Behind a medical cart's tool-free door, nobody may reach the mains parts further in. Design the partition, 300 a year.

Datum: x back from the frame's rear face, y from the mid-plane, z from the floor. M5 frame screws: y ±116, z 355 and 555. The push handle's two posts clamp through it with M8 at y ±116, z 613, 12.7 N m each. A removable tray, 196 × 352 mm, covers it from behind, centred at z 417, with M5 screws at y ±89, z 272 and 562. The tray's load, within y ±76 and z 271 to 582, must pass through.

The protected zone runs from z 232 to 636. Inside the covers, half the width at x 6 is about 183 mm at the bottom and 148 at the top; the rear is at x 75 and 60. The door's magnets land at x 30, y ±60, z 233. A cover panel is screwed from below at x 20, y ±60, z 636. A cable clip sits at y 40, z 599.

The partition has to close a room that tapers, carry magnets and be earthed through its screws. One folded sheet of 1.2 mm galvanised steel does all three; aluminium wouldn't hold the magnets.

An upright wall lies on the frame, and a shelf folds back from its top and bottom edges. The shelves follow the covers at 2 mm distance, which takes up forming tolerance. The wall's straight sides leave a few millimetres more, still too narrow for a finger. The wall is therefore about 360 mm wide at the bottom and 290 at the top.

The window is 160 × 338 mm, at least 4 mm clear of the tray's load. The tray overlaps it by 18 mm at the sides and 7 mm at top and bottom. Four 6.4 mm holes take clinch nuts for the tray, since the sheet is too thin to tap. The handle's 9 mm holes lie where the frame backs the sheet, so it is only clamped there. Laser cutting and two bends need no tool of their own.

The model, in build123d:

```python
"""Bulkhead. Reaches from shell to shell, and with its two shelves shuts the room behind the door off from the mains.
Here the frame's rear face, from which the brief counts x, lies at x = 140; y and z are the brief's."""

import math
from bisect import bisect
from build123d import *

CLEAR = {3: 3.4, 4: 4.5, 5: 5.5, 6: 6.6, 8: 9}  # clearance holes, ISO 273 medium
FAR = 600  # longer than any piece is wide


def sin(a):
    return math.sin(math.radians(a))


def cos(a):
    return math.cos(math.radians(a))


def tan(a):
    return math.tan(math.radians(a))


def outline(corners):
    """A face through corners (u, v) or (u, v, radius)."""
    with BuildSketch(mode=Mode.PRIVATE) as face:
        area = sum(a[0] * b[1] - a[1] * b[0] for a, b in zip(corners, [*corners[1:], corners[0]]))
        Polygon(*[c[:2] for c in (corners if area > 0 else corners[::-1])], align=None)
        for u, v, radius in (c for c in corners if len(c) == 3):
            fillet(face.vertices().sort_by_distance((u, v, 0))[0], radius)
    return face.sketch


def between(rows, at):
    """The row at a height between the given ones, on curves that never overshoot them."""
    rates = [[(v - u) / (b[0] - a[0]) for u, v in zip(a, b)] for a, b in zip(rows, rows[1:])]
    slopes = [rates[0], *([2 * p * q / (p + q) if p * q > 0 else 0 for p, q in zip(a, b)] for a, b in zip(rates, rates[1:])), rates[-1]]
    k = min(max(bisect([r[0] for r in rows], at) - 1, 0), len(rows) - 2)
    h = rows[k + 1][0] - rows[k][0]
    t = (at - rows[k][0]) / h
    return [(1 + 2 * t) * (1 - t) ** 2 * a + t * (1 - t) ** 2 * h * p + t * t * (3 - 2 * t) * b + t * t * (t - 1) * h * q
            for a, b, p, q in zip(rows[k], rows[k + 1], slopes[k], slopes[k + 1])][1:]


def loop(points):
    """A closed smooth curve through points."""
    return Wire([Edge.make_spline([Vector(p) for p in points], periodic=True, parameters=list(range(len(points) + 1)))])


SKIN_ROWS = [  # height, front, rear, half width
    (80, 277, 224, 230), (200, 274, 220, 224), (250, 270, 218, 221), (290, 256, 216, 218), (325, 231, 214, 215),
    (370, 207, 213, 212), (430, 200, 211, 207), (520, 199, 208, 199), (630, 199, 204, 190), (675, 203, 202, 186),
    (710, 224, 201, 183), (740, 262, 200, 180), (770, 288, 199, 178), (810, 295, 198, 175), (900, 297, 195, 168)]
SKIN_FULL = (2.6, 2.8)  # how square the section is at front and rear; 2 would be an ellipse
SKIN_DRAFT, SKIN_CREST = 3, 4  # the halves lean in from a rounded crest at their seam
SKIN_POINTS = 48
SHELL_WALL = 3.5
HANDLE_Z = 613
BASE_Z = 125
BASE_T = 5
BASE_TOP = BASE_Z + BASE_T
SHEET, WALL_T, BEND_R, WALL_GAP = 2, 1.2, 2.5, 2  # the walls round the mains space end this close to the shells
FRAME_X = (-120, 140)
FRAME_H = 650
FRAME_MID = BASE_TOP + FRAME_H / 2
BOLT_Y = 116
BULKHEAD_BOLT = 100
CLINCH_HOLE = 6.4
BULKHEAD_Z = (232, 636)
TRAY_Z = 417
TRAY_HOLES = (178, 290)
TRAY_WINDOW = (160, 338)
STANDOFF_HOLE = 4.2
HARNESS_CLIP = (40, 599)
PANEL_SCREW = (160, 60)


def skin_at(z, turn):
    """A point of the cabinet's outer skin; turn counts from the rear, toward the far side."""
    front, rear, half = between(SKIN_ROWS, z)
    a, n = (rear, SKIN_FULL[1]) if cos(turn) > 0 else (front, SKIN_FULL[0])
    r = (abs(cos(turn)) ** n + abs(sin(turn)) ** n) ** (-1 / n)
    y = half * r * sin(turn)
    return Vector((a - tan(SKIN_DRAFT) * (math.hypot(y, SKIN_CREST) - SKIN_CREST)) * r * cos(turn), y, z)


def skin_normal(z, turn):
    return (skin_at(z, turn + 0.5) - skin_at(z, turn - 0.5)).cross(skin_at(z + 4, turn) - skin_at(z - 4, turn)).normalized()


TURNS = [90 + 360 * k / SKIN_POINTS for k in range(SKIN_POINTS)]


def skin_level(z, out):
    """The cabinet's section at one height, grown by out, as a face on z = 0."""
    normals = [skin_normal(z, t) for t in TURNS]
    points = [skin_at(z, t) + Vector(n.X, n.Y, 0) * (out / (n.X ** 2 + n.Y ** 2)) for t, n in zip(TURNS, normals)]
    return Face(loop([(p.X, p.Y, 0) for p in points]))


def both(points):
    """Points on both sides of y = 0."""
    return [(x, s * y) for s in (-1, 1) for x, y in points]


def grid(size, at=(0, 0)):
    return [(at[0] + i * size[0] / 2, at[1] + j * size[1] / 2) for i in (-1, 1) for j in (-1, 1)]


def bent(points, thickness=SHEET, radius=BEND_R):
    """The section of a bent strip: points run along one face, and the metal lies to their left."""
    ways = [(Vector(b) - Vector(a)).normalized() for a, b in zip(points, points[1:])]
    face, back = [], []
    for k, point in enumerate(points):
        before, after = ways[max(k - 1, 0)], ways[min(k, len(ways) - 1)]
        left = Vector(-before.Y - after.Y, before.X + after.X) * (thickness / (1 + before.dot(after)))
        turn = before.cross(after).Z
        radii = [(radius + thickness,), (radius,)][::1 if turn > 0 else -1] if abs(turn) > 1e-6 else [(), ()]
        face.append((*point, *radii[0]))
        back.append((point[0] + left.X, point[1] + left.Y, *radii[1]))
    return outline(face + back[::-1])


def drill(plane, points, d, depth=FAR):
    """Holes along the plane's normal, into the piece that is being built."""
    return Part() + [plane * Pos(*p) * Solid.make_cylinder(d / 2, depth) for p in points]


RELIEF = SHEET + BEND_R + 2  # flanges end this far from a corner
TRAY_BOLTS = grid(TRAY_HOLES, (0, TRAY_Z))
BULKHEAD_BOLTS, HANDLE_BOLTS = grid((2 * BOLT_Y, 2 * BULKHEAD_BOLT), (0, FRAME_MID)), [(s * BOLT_Y, HANDLE_Z) for s in (-1, 1)]
BULKHEAD_HOLES = [(BULKHEAD_BOLTS, CLEAR[5]), (HANDLE_BOLTS, CLEAR[8]), (TRAY_BOLTS, CLINCH_HOLE), ([HARNESS_CLIP], STANDOFF_HOLE)]
SHELF_ROOT = FRAME_X[1] + RELIEF
BULKHEAD_LINE = [(SHELF_ROOT, BULKHEAD_Z[1]), (FRAME_X[1], BULKHEAD_Z[1]), (FRAME_X[1], BULKHEAD_Z[0]), (SHELF_ROOT, BULKHEAD_Z[0])]


def room_behind(x, z):
    """The cabinet's inside at height z from x to the rear, and its half width at x."""
    inside = skin_level(z, -SHELL_WALL - WALL_GAP)
    with BuildSketch(mode=Mode.PRIVATE) as face:
        add(inside)
        split(bisect_by=Plane.YZ.offset(x))
    return face.sketch, max(v.Y for v in face.vertices())


def bulkhead_face():
    """The upright part, between the bends: x is the cabinet's y, y its height."""
    half = [(room_behind(SHELF_ROOT, z)[1], z + s * by) for z, s in zip(BULKHEAD_Z, (1, -1)) for by in (WALL_T + BEND_R, 2 * RELIEF)[::s]]
    edge = outline(half + [(-y, z) for y, z in half[::-1]])
    with BuildSketch(mode=Mode.PRIVATE) as face:
        add(edge)
        with Locations((0, TRAY_Z)):
            RectangleRounded(*TRAY_WINDOW, 6, mode=Mode.SUBTRACT)
        for points, d in BULKHEAD_HOLES:
            with Locations(points):
                Circle(d / 2, mode=Mode.SUBTRACT)
    return face.sketch


x, (low, high), face = FRAME_X[1], BULKHEAD_Z, bulkhead_face()
corners = [bent([(x, low + RELIEF), *BULKHEAD_LINE[2:]], WALL_T), bent([*BULKHEAD_LINE[:2], (x, high - RELIEF)], WALL_T)]
shelves = [room_behind(SHELF_ROOT, z) for z in BULKHEAD_Z]
with BuildPart() as wall:
    extrude(Plane.YZ.offset(x) * face, WALL_T, dir=(1, 0, 0))
    for corner, (shelf, half), z in zip(corners, shelves, (low, high - WALL_T)):
        extrude(Plane.XZ * corner, half, both=True)
        extrude(Plane.XY.offset(z) * shelf, WALL_T, dir=(0, 0, 1))
    add(drill(Plane.XY.offset(high - WALL_T), both([PANEL_SCREW]), CLEAR[4]), mode=Mode.SUBTRACT)

result = wall.part
```
